Twelve motor coils have to be joined into three phases by one board, which is then buried in the winding's cast resin. Design the blank: outline, thickness and holes.
- Datum: motor axis, angles from the cable side, anticlockwise seen from above, where the soldering is done.
- Coil pins: 24, 1 mm in diameter, at 33.5 mm radius, every 15° from 7.5°. They end 1.9 mm above the board's underside and are soldered on top.
- Three phase cores, soldered in from above at 24.8 mm radius: U at 75°, W at 105°, V at 135°. Each is AWG 20, 1.5 mm thick over its insulation and about 1 mm when stripped. They are soldered after casting, through 4 mm wells that the resin leaves over their holes.
- The resin ring round the board is 43 mm inside and 72.6 mm outside, and must cover both edges.
- 200 V; 4.4 A continuous, 13.4 A for 3 s; over 100 °C.
- 20,000 a year.

A flat ring of FR4 reaches all pins and cores, and the 24 pins can be soldered in one go. I make it 45 mm inside and 71 mm outside, which leaves about 1 mm of resin at the inner edge and 0.8 mm at the outer one.

At 1.6 mm thick the pins stand 0.3 mm proud, enough for a solder fillet without lengthening the winding. The pin holes are 1.2 mm: 0.1 mm all round lets 24 moulded-in pins find their holes together. They keep 1.4 mm to the outer edge. The three core holes are 1.5 mm, about 0.25 mm all round the stripped strands, and keep 1.55 mm to the bore. The mould's pins that form the wells must plug these holes too, or resin rises into them from below and no core goes in.

The pin holes stand on a full 15° pitch, so they take the pins in any of 24 positions and with either face up. The three core holes show how far round the board goes, but not which face is up: they lie evenly about 105°, and turned over there the board fits again with U and V exchanged. So U, W and V must be printed beside their holes on the top face, and the soldering fixture must take the board by these holes with the print up. The blank is routed and drilled like any other circuit board.

CAD program (build123d, mm):

```python
"""Connection board."""

import math
from build123d import *

SLOTS = 12
SLOT_ANGLE = 180 / SLOTS  # half the angle from one coil to the next
PIN_HOLE = 1.2  # in the connection board
PIN_R = 33.5
PIN_ANGLE = SLOT_ANGLE / 2
LINK_BOARD = (45, 71, 1.6)  # bore, outside, thickness
PHASE_PAD_R = 24.8
PHASE_PAD_ANGLES = (75, 135, 105)  # U, V, W: in this order the shaft turns forward, anticlockwise seen from the load
CORE_D = 1.5  # AWG 20 cores of the power lead, over their insulation; about 1 when stripped


def polar(r, angle):
    return r * math.cos(math.radians(angle)), r * math.sin(math.radians(angle))


bore, outside, thickness = LINK_BOARD
with BuildPart() as board:
    with BuildSketch():
        Circle(outside / 2)
        Circle(bore / 2, mode=Mode.SUBTRACT)
        with PolarLocations(PIN_R, 2 * SLOTS, PIN_ANGLE):
            Circle(PIN_HOLE / 2, mode=Mode.SUBTRACT)
        with Locations(*[polar(PHASE_PAD_R, a) for a in PHASE_PAD_ANGLES]):
            Circle(CORE_D / 2, mode=Mode.SUBTRACT)
    extrude(amount=thickness)

result = board.part
```
